The feet of a walking toy robot must stay level while the legs swing 6° each way. This link does that, as the fourth side of a parallelogram beside the leg.

- Upper pin: plastic, 4.4 mm across with a 1.6 mm tip, fixed to the hip. A child refits the leg blind, so the pin may arrive up to 1.7 mm off centre, from the left in one leg and from the right in the other.
- Lower pin: steel, 3 mm across, fixed in the foot and never removed in play.
- The leg's own pivots are 140 mm apart.
- The leg guides the link 35, 64 and 108 mm above the lower pin, between faces 3.4 mm apart. The top guide also holds the link's edges, in a slot 5.4 mm wide.
- A neighbouring rod leaves 5.4 mm in front of the pins' line, but only 4.4 mm at the upper pin, where it has an eye of its own.
- Load: 10 N of robot standing on a roller 47 mm from the ankle, against the 13 mm between link and leg, gives 36 N of push or pull.
- Volume: 120,000 a year, one design for both legs.

For the sole to stay level, the holes must be exactly as far apart as the leg's pivots: 140 mm. The rest is a flat ABS bar, 3 mm thick to run in the guides and 5 mm wide, which leaves 2.9 mm to the rod.

Push decides more than pull. Over its full 140 mm the bar would buckle flatwise at about 13 N, but the guides cut the free length to 44 mm, and that carries over 120 N. Edgewise only the top guide's slot holds it, and leaves 108 mm free. The bar is 5 mm deep that way and buckles at about 61 N, 1.7 times the load; without the slot it would be 36 N, just the load.

The lower eye is a plain 3.1 mm hole. The upper one has a short 4.5 mm land, with a chamfer to 6 mm on both faces. A 1.6 mm tip is caught when it is up to 2.2 mm off, and either face can meet the pin, so one moulding fits both legs. An 8.2 mm eye leaves 1.1 mm of wall at the chamfer's mouth, and 0.3 mm to the rod's eye, so it can't grow.

Both holes lie along the pull of a simple two-plate mould.

The part in build123d (millimetres):

```python
"""Parallel link. Y is the height above the floor: the lower pin is at 36, the upper one at 176."""

from build123d import *

HIP_Z = 176
ANKLE_Z = 36
AXLE_D = 3
LINK_PIN_D = 4.4
ROD_THICK = 3
LINK_WIDE = 5


def turned(profile, origin=(0, 0, 0), axis=(0, 0, 1)):
    """A solid of revolution from (radius, length) points."""
    face = Face(Wire.make_polygon([(r, 0, z) for r, z in profile]))
    return Plane(origin, z_dir=axis) * Solid.revolve(face, 360, Axis.Z)


def funnel(at, bore, land, mouth, deep):
    """An eye that opens to both sides, since one moulding serves both legs."""
    return turned([(0, -deep), (mouth / 2, -deep), (bore / 2, -land), (bore / 2, land), (mouth / 2, deep), (0, deep)], (*at, 0))


with BuildPart() as link:
    with BuildSketch(Plane.XY.offset(-ROD_THICK / 2)):
        with Locations((0, (HIP_Z + ANKLE_Z) / 2)):
            Rectangle(LINK_WIDE, HIP_Z - ANKLE_Z)
        for z, pin in ((HIP_Z, LINK_PIN_D), (ANKLE_Z, AXLE_D)):
            with Locations((0, z)):
                Circle(pin / 2 + 1.9)
        with Locations((0, ANKLE_Z)):
            Circle(AXLE_D / 2 + 0.05, mode=Mode.SUBTRACT)
    extrude(amount=ROD_THICK)
    add(funnel((0, HIP_Z), LINK_PIN_D + 0.1, 0.7, LINK_PIN_D + 1.6, ROD_THICK / 2), mode=Mode.SUBTRACT)

result = link.part
```
